A push rod is a steel tube, 80 mm outside with a 4 mm wall, and both its ends need a fitting that joins the tube to a bought rod end; that makes 240 fittings a year. Measured from the rod end's ball, its M30 x 2 female thread runs from 59 to 110 mm, a 15 mm jam nut follows it, and the tube begins at 145. The rod pushes and pulls, reversing all day, with up to 7.8 kN at the crank's full lever of 215 mm and up to 21 kN at the least lever that the controller allows, 80 mm, and its length must be adjustable before the nut is tightened.

The fitting has to be welded on one side and threaded on the other, so it is turned in one piece from 80 mm bar of S355, which welds well.

The M30 stud begins 68 mm from the ball. That leaves 42 mm of thread in the rod end and 9 mm of free depth for adjustment. Behind the thread a 27 mm relief gives the tool its run-out. It is also the thinnest section, and 21 kN on 573 mm² is only 37 MPa.

A flange 10 mm thick closes the tube at its full diameter. A spigot of 71.6 mm goes 15 mm into the tube with 0.4 mm of play and keeps the two in line while they are welded. The flange's edge has a 1.5 mm chamfer toward the tube, which makes room for the weld.

The part in CadQuery (millimetres):

```python
"""Rod plug. z is the distance from the ball."""

import cadquery as cq

EDGE = 1.5  # lead-in on shafts
STUD_D = 30
STUD_FROM = 68
STUD_RELIEF = (27, 5)
TUBE_D = 80
TUBE_WALL = 4
TUBE_PLUG_AT = 135
TUBE_PLUG_T = 10
TUBE_PLUG_IN = 15

STUD_END = TUBE_PLUG_AT - STUD_RELIEF[1]
STUD_R = STUD_D / 2
RELIEF_R = STUD_RELIEF[0] / 2
RELIEF_EDGE = (STUD_R - RELIEF_R) / 2
TUBE_R = TUBE_D / 2
SPIGOT_R = TUBE_R - TUBE_WALL - 0.2
SHOULDER = TUBE_PLUG_AT + TUBE_PLUG_T
PLUG_END = SHOULDER + TUBE_PLUG_IN

# Half outline (radius, z)
ROD_PLUG = [
    (0, STUD_FROM),
    (STUD_R - EDGE, STUD_FROM),
    (STUD_R, STUD_FROM + EDGE),
    (STUD_R, STUD_END - RELIEF_EDGE),
    (STUD_R - RELIEF_EDGE, STUD_END),
    (RELIEF_R, STUD_END),
    (RELIEF_R, TUBE_PLUG_AT),
    (TUBE_R - EDGE, TUBE_PLUG_AT),
    (TUBE_R, TUBE_PLUG_AT + EDGE),
    (TUBE_R, SHOULDER - EDGE),
    (TUBE_R - EDGE, SHOULDER),
    (SPIGOT_R, SHOULDER),
    (SPIGOT_R, PLUG_END - EDGE),
    (SPIGOT_R - EDGE, PLUG_END),
    (0, PLUG_END),
]

result = cq.Workplane("XZ").polyline(ROD_PLUG).close().revolve(360, (0, 0, 0), (0, 1, 0))
```
